A model servo's case has two identical seams, each sealed by one of these against splashes and mud.

- Groove in the lower part of each seam: 0.98 mm wide and 0.8 mm deep. Its centre line is a rectangle of 38.28 × 18.28 mm with 1.64 mm corner radii.
- At the corners the groove's inner wall is missing, where it opens into the screw holes.
- A flat face closes the groove until plastic meets plastic. In the lower seam, 5.8 mm of that face, in the middle of one short side, is the underside of the lead's rubber grommet, which its notch presses down.
- Four screws clamp the case with 100 N each.
- The gasket must stay in its groove while the case is handled, also upside down.
- Owners open the case to change gears and use the gasket again.
- Grease inside, −10 to 50 °C.
- 100,000 a year.

Grease rules out rubbers that swell in oil, so this is nitrile. It is compression moulded as a closed frame, with no joint to leak.

The cord is oval, 0.8 mm wide and 1.05 mm high. The closed groove takes 0.25 mm off the height, a squeeze of 24%. The cord's 0.66 mm² fills 84% of the groove, so the rubber has somewhere to go and the plastic faces can meet. The screws offer 400 N over a 110 mm path, or 3.6 N per mm. Under the grommet rubber meets rubber, and the gasket is squeezed by less than 24% because the grommet yields too. But the grommet is 2.8 mm high in a notch of 2.5 mm, so the two share 0.3 + 0.25 = 0.55 mm of squeeze and stay pressed together.

A cord narrower than its groove would fall out, so eight round nubs, 1.08 mm across, grip the groove's walls by 0.05 mm a side. They sit on the straight runs, away from the open corners, and are only 0.5 mm high, so they stay clear of the sealing edges. The mould parts at half height, which keeps flash off those edges too.

The part in CadQuery (millimetres):

```python
"""Seam gasket. A frame of oval cord, at its free height, with eight nubs that grip the groove's walls."""

import cadquery as cq

LENGTH = 40
WIDTH = 20
WALL = 1.25
SCREW_Y = 7.5
LIP_PLAY = 0.1
GASKET_W = 0.8
GASKET_H = 1.05
GROOVE_LAND = 0.37
GROOVE_W = WALL + LIP_PLAY - GROOVE_LAND
NUB_D, NUB_H, NUB_X, NUB_Y = GROOVE_W + 0.1, 0.5, 20, 9  # they keep a gasket in its groove


def seal_track(outward=0.0):
    """The seam gasket's centre line, which rounds each screw on its outer side."""
    inset = GROOVE_LAND + GROOVE_W / 2 - outward
    x, y = LENGTH / 2 - inset, WIDTH / 2 - inset
    r = WIDTH / 2 - SCREW_Y - inset
    return (
        cq.Workplane("XY")
        .moveTo(r - x, -y)
        .lineTo(x - r, -y)
        .tangentArcPoint((r, r))
        .lineTo(x, y - r)
        .tangentArcPoint((-r, r))
        .lineTo(r - x, y)
        .tangentArcPoint((-r, -r))
        .lineTo(-x, r - y)
        .tangentArcPoint((r, -r))
        .close()
    )


path = seal_track().translate((0, 0, GASKET_H / 2))
start = cq.Plane(origin=path.val().startPoint(), xDir=(0, 0, 1), normal=path.val().tangentAt(0))
gasket = cq.Workplane(start).ellipse(GASKET_H / 2, GASKET_W / 2).sweep(path)

span = path.val().BoundingBox()
for pitches in ((NUB_X, span.ylen), (span.xlen, NUB_Y)):
    nubs = (
        cq.Workplane("XY", origin=(0, 0, (GASKET_H - NUB_H) / 2))
        .rarray(*pitches, 2, 2)
        .circle(NUB_D / 2)
        .extrude(NUB_H)
    )
    gasket = gasket.union(nubs)

result = gasket
```
